- Carries at least 50 dies, 5.0 x 3.35 x 1.5 mm, and covers those in the tray below.
- Datum: centre of the foot, Z up.
- Machine nest: accepts 50.45 to 50.95 mm square; corners free.
- Tray below: 45.5 mm square top, corner radius 0.5 mm, at Z 1.4; its ledge is at Z -0.2.
- Tray above: its 45.8 mm square ceiling rests on this tray at Z 4.0; its foot is at Z 2.6.
- The needle places dies within 0.25 mm of centre; afterwards they may shift 0.2 mm and turn 5 degrees.
- 20 N presses on the top centre, with only the rim supported; no die may carry load.
- Top flat within 0.3 mm; orientation visible; lifts off freely.
- Surface resistance 10^4 to 10^11 ohms; -20 to 70 °C; washed and reused.
- 200,000 a year, at about 0.50 euro each.

Sixty-three small pockets at half a euro call for injection moulding. Static-dissipative polycarbonate drains charge without a coating and shrinks little, which helps flatness.

Pocket floors are 5.20 x 3.55 mm, so a die shifts at most 0.14 mm and turns about 2.3 degrees. Walls at 7 degrees open the mouth enough to accept a die 0.30 mm off centre. The 1.6 mm depth keeps the tray above 0.1 mm clear of the dies, and the ribs take its load.

The recess is 45.8 mm square and 1.4 mm deep. Its ceiling lands on the tray below while the frames stay 0.2 mm apart. That leaves a 1.0 mm floor. The ribs round the middle pocket spread the 20 N over a circle of about 6 mm. With its edge merely resting, and without counting the ribs' stiffness, the floor then sees about 34 MPa at its centre, against a yield near 60.

Every wall has draft away from a parting line at the 50.7 mm foot, so the mould needs no slides. At the pockets' 7 degrees but with less wall, the recess releases first. One 2.4 mm chamfered corner shows orientation and takes the gate.

The part in CadQuery (millimetres):

```python
"""Tray."""

import math

import cadquery as cq

FRAME = 50.7  # at the foot, where the mould parts
FRAME_H = 2.4
FRAME_R = 1
INDEX_CHAMFER = 2.4
WALL_DRAFT = 2
PLATFORM = 45.5  # at its top
PLATFORM_H = 1.6
PLATFORM_R = 0.5
POCKET_X, POCKET_Y, POCKET_DEPTH = 5.2, 3.55, 1.6
POCKET_DRAFT = 7
COLUMNS, ROWS = 7, 9
PITCH_X, PITCH_Y = 6.35, 4.9
SEAM = 0.2
NEST_PLAY = 0.3  # across the recess, at its ceiling
RECESS_DRAFT = POCKET_DRAFT  # so that the recess leaves its steel before the pockets do
LEAD_IN = 0.2
TRAY_H = FRAME_H + PLATFORM_H
RECESS = PLATFORM + NEST_PLAY
RECESS_DEPTH = PLATFORM_H - SEAM


def drafted_block(size, radius, height, angle, z):
    """A rounded square block on z that narrows upwards to size and radius at its top."""
    spread = height * math.tan(math.radians(angle))
    foot = (
        cq.Sketch()
        .rect(size + 2 * spread, size + 2 * spread)
        .vertices()
        .fillet(radius + spread)
        .reset()
    )
    return cq.Workplane("XY", origin=(0, 0, z)).placeSketch(foot).extrude(height, taper=angle)


# Frame, with three round corners and the index corner
outline = (
    cq.Sketch()
    .rect(FRAME, FRAME)
    .vertices("not (<X and >Y)")
    .fillet(FRAME_R)
    .reset()
    .vertices("<X and >Y")
    .chamfer(INDEX_CHAMFER)
    .reset()
)
tray = cq.Workplane("XY").placeSketch(outline).extrude(FRAME_H, taper=WALL_DRAFT)

# Platform
tray = tray.union(drafted_block(PLATFORM, PLATFORM_R, PLATFORM_H, WALL_DRAFT, FRAME_H))

# Pockets: sharp at the floor, so that a die lies flat
pocket_spread = 2 * POCKET_DEPTH * math.tan(math.radians(POCKET_DRAFT))
pockets = (
    cq.Workplane("XY", origin=(0, 0, TRAY_H))
    .rarray(PITCH_X, PITCH_Y, COLUMNS, ROWS)
    .rect(POCKET_X + pocket_spread, POCKET_Y + pocket_spread)
    .extrude(-POCKET_DEPTH, taper=POCKET_DRAFT)
)
tray = tray.cut(pockets)

# Recess with a flat ceiling and a lead-in
tray = tray.cut(drafted_block(RECESS, PLATFORM_R, RECESS_DEPTH, RECESS_DRAFT, 0))
foot = tray.faces("<Z").val()
result = tray.newObject(foot.innerWires()).edges().chamfer(LEAD_IN)
```
